This arm carries the gearbox of a driven wheel under a small indoor vehicle and lets the wheel rise and fall; 400 are needed a year, half for each side. From the wheel axis, the pivot is 155 mm behind and 21 mm below, with two bushes (16 mm outside, flanges 2 mm thick) in a fork 29.8 mm wide, reaching 25.4 mm ahead of the pivot and behind it, whose floor lies 18 mm under the pivot; the gearbox has a 50 mm pilot and four M5 threads on a 70 mm circle, at 45° to the level, for button-head screws from the wheel's side, and 110 mm ahead an upright 8 mm bolt passes through, with a 25 mm spring seated 10 mm above the axis. The arm swings 3.9° each way, the wheel's disc turns 30 mm outside the gearbox flange, and the tread, centred 50 mm outside it, brings 450 N upward and 310 N rearward against 170 N from the spring.

One piece can serve both sides if its two faces are alike, so I mill a flat arm from 25.4 mm 6061-T6. With two 2 mm flanges that leaves 0.4 mm of play in the fork, and it spreads the bushes against a tread 37 mm off the arm's middle. It also leaves 4.6 mm to the wheel's disc, which takes the 2.75 mm button heads of the gearbox screws but not 5 mm cap heads.

Around the pilot the arm is 66 mm high, which leaves 8 mm above and below the bore. The spring's 170 N × 110 mm and the braking tread's 310 N × 75 mm bend it with 42 N·m, about 4 N/mm² there. The tread's 37 mm offset adds 7 N/mm² of sideways bending and under 20 N/mm² of shear from twist. 6061-T6 yields at about 240 N/mm², so room for the gearbox screws decides the height. The tail drops to 20 mm and puts the spring's seat at its height. Its 14 mm eye has 3 mm of clearance round the bolt, and full swing uses 2.7 of it.

The pivot end reaches 16 mm below the pivot and clears the fork's floor by about 1 mm at full swing. Both bores are cut in one set-up so that their axes are parallel, and the part stays bare.

CAD program (CadQuery, mm):

```python
"""Swing arm. x runs from the spring past the axle to the pivot. Both faces are alike, so that it serves either side."""

import math
import cadquery as cq

CLEAR = {3: 3.4, 4: 4.5, 5: 5.5, 6: 6.6, 8: 9}  # ISO 273 clearance holes
LEAD_IN = 0.5
WHEEL_D = 150
AXLE_Z = WHEEL_D / 2
ARM_T = 25.4
ARM_H = 66
ARM_BOSS = 32
ARM_TAIL = 20
ARM_OVERHANG = 14
PIVOT_Y = 155
PIVOT_Z = 54
POST_Y = -110
PIVOT_DROP = PIVOT_Z - AXLE_Z
PILOT = 50
BOLT_CIRCLE = 70
BUSH_D = 16
POST_EYE = 14


def mouths(edge):
    """Whether the edge is a round mouth of the pilot or the bush."""
    return any(abs(2 * edge.radius() - d) < 0.001 for d in (PILOT, BUSH_D))


FLANGE_PITCH = BOLT_CIRCLE / math.sqrt(2)

tip, heel = POST_Y - ARM_OVERHANG, PIVOT_Y + ARM_BOSS / 2
nose = [(-ARM_H / 2, ARM_H / 2), (POST_Y + 30, ARM_TAIL / 2), (tip, ARM_TAIL / 2)]
outline = [
    (heel, PIVOT_DROP - ARM_BOSS / 2),
    (heel, PIVOT_DROP + ARM_BOSS / 2 - 3),
    (ARM_H / 2, ARM_H / 2),
    *nose,
    *[(x, -y) for x, y in nose[::-1]],
]

arm = (
    cq.Workplane("XY")
    .polyline(outline)
    .close()
    .extrude(ARM_T)
    .edges("|Z and (not <X)")
    .fillet(12)
    .edges("|Z and <X")
    .fillet(2)
)
arm = (
    arm.faces(">Z")
    .workplane(origin=(0, 0, 0))
    .hole(PILOT)
    .pushPoints([(PIVOT_Y, PIVOT_DROP)])
    .hole(BUSH_D)
    .edges("%CIRCLE")
    .filter(mouths)
    .chamfer(LEAD_IN)
)
arm = (
    arm.faces(">Z")
    .workplane(origin=(0, 0, 0))
    .rarray(FLANGE_PITCH, FLANGE_PITCH, 2, 2)
    .hole(CLEAR[5])
)
post_eye = (
    cq.Workplane("XZ")
    .center(POST_Y, ARM_T / 2)
    .circle(POST_EYE / 2)
    .extrude(ARM_TAIL, both=True)
)

result = arm.cut(post_eye)
```
